In a robot joint, the sensor for the output angle sits at the rear, but the output is at the front. A link through the hollow middle must bring the angle back. Distances are from the output's front face.

- Front: a cap with a 2.5 mm H7 hole, open to the rear, from 5.5 mm forward to 1.9 mm.
- On the way: gear shafts with 3.5 mm bores, from 13 to 57.8 mm, spinning at up to 4,200 rpm. They must not be touched.
- Rear: a ball bearing with a 3.175 mm bore, at 58.1 to 60.5 mm.
- Magnet: 2 mm across, 3 mm long, its rear face at 63.5 mm, in line with the axis. Its field must reach the sensor undisturbed.
- Output speed 117 rpm; no load but bearing drag.
- The part leaves through the front, magnet included.
- 1,500 a year.

One diameter does most of the work. At 3.17 mm the rod slides through the 3.175 mm bearing and keeps 0.165 mm from the spinning bores all round. Nothing along it is thicker, so it pulls out at the front.

It is 61.2 mm long. At the front, a 2.52 mm spigot, 3.2 mm long, is pressed into the cap up to a shoulder, which fixes the magnet's distance from the sensor.

The magnet lies in a 2.05 mm pocket, 3 mm deep, whose floor stops it flush with the rod's end. The wall around it is 0.56 mm. Ordinary steel there would short the field, so the rod is austenitic 303 stainless, which also drills well.

Drawn wire is sawn to length and drilled for the magnet. Spigot and journal are then ground centreless, which keeps a long thin rod round without a chuck bending it.

CAD program (FreeCAD, mm):

```python
"""Encoder rod.

It is built from its front end, z = 0, which lies 2.3 mm behind the output's front face; z points to the rear.
Z_MAGNET_FACE and Z_ROD count from the joint's fixed face, 5 mm behind the output's front face.
"""

import FreeCAD as App
import Part
from FreeCAD import Vector
import math

REAM_STOCK = 0.2


def reamed(d, depth):
    return d, depth, round(d - REAM_STOCK, 1), depth + 0.6, round(d + 0.3, 1)


ROD_PRESS = 0.02  # on the encoder rod's spigot
JOURNAL = 0.005  # on a journal where the inner ring is pressed, k5; off it where the ring slides, g5
FLANGE_PROUD = 5
CAP_T = 2.5
CAP_BOSS = (6, 3)
ROD_BEARING = (3.175, 6.35, 2.38)  # R144, 1/8 x 1/4 x 3/32 inch
Z_MAGNET_FACE = 58.5
OUTPUT_MAGNET = (2, 3)  # on the floor of a pocket in the rod, with which it comes out at the front
ROD_SEAT = reamed(2.5, 3.6)
ROD_SPIGOT_L = 3.2
Z_ROD = -FLANGE_PROUD + CAP_T + CAP_BOSS[1] - ROD_SPIGOT_L
ROD_L, ROD_D = Z_MAGNET_FACE - Z_ROD, ROD_BEARING[0] - JOURNAL
ROD_POCKET = (OUTPUT_MAGNET[0] + 0.05, ROD_L - OUTPUT_MAGNET[1])
ROD_OUTSIDE = [(ROD_SEAT[0] + ROD_PRESS, 0, 0.2), (ROD_SEAT[0] + ROD_PRESS, ROD_SPIGOT_L), (ROD_D, ROD_SPIGOT_L), (ROD_D, ROD_L, 0.2)]
ROD_INSIDE = [(0, 0), (0, ROD_POCKET[1]), ROD_POCKET, (ROD_POCKET[0], ROD_L)]


def chamfered(corners):
    """The closed run of (diameter, z) through these corners, with their chamfers cut."""
    run = []
    for before, corner, after in zip([corners[-1], *corners], corners, [*corners[1:], corners[0]]):
        size = corner[2] if len(corner) > 2 else 0
        for other in (before, after) if size else ():
            share = size / math.hypot((other[0] - corner[0]) / 2, other[1] - corner[1])
            run.append((corner[0] + (other[0] - corner[0]) * share, corner[1] + (other[1] - corner[1]) * share))
        if not size:
            run.append(corner[:2])
    return run


def section(outside, inside):
    """Half the section of a turned piece; outside and inside both run from front to rear."""
    points = [Vector(d / 2, 0, z) for d, z in chamfered(outside + inside[::-1])]
    return Part.Face(Part.makePolygon(points + points[:1]))


rod = section(ROD_OUTSIDE, ROD_INSIDE).revolve(Vector(0, 0, 0), Vector(0, 0, 1), 360)

result = rod
Part.show(result)
```
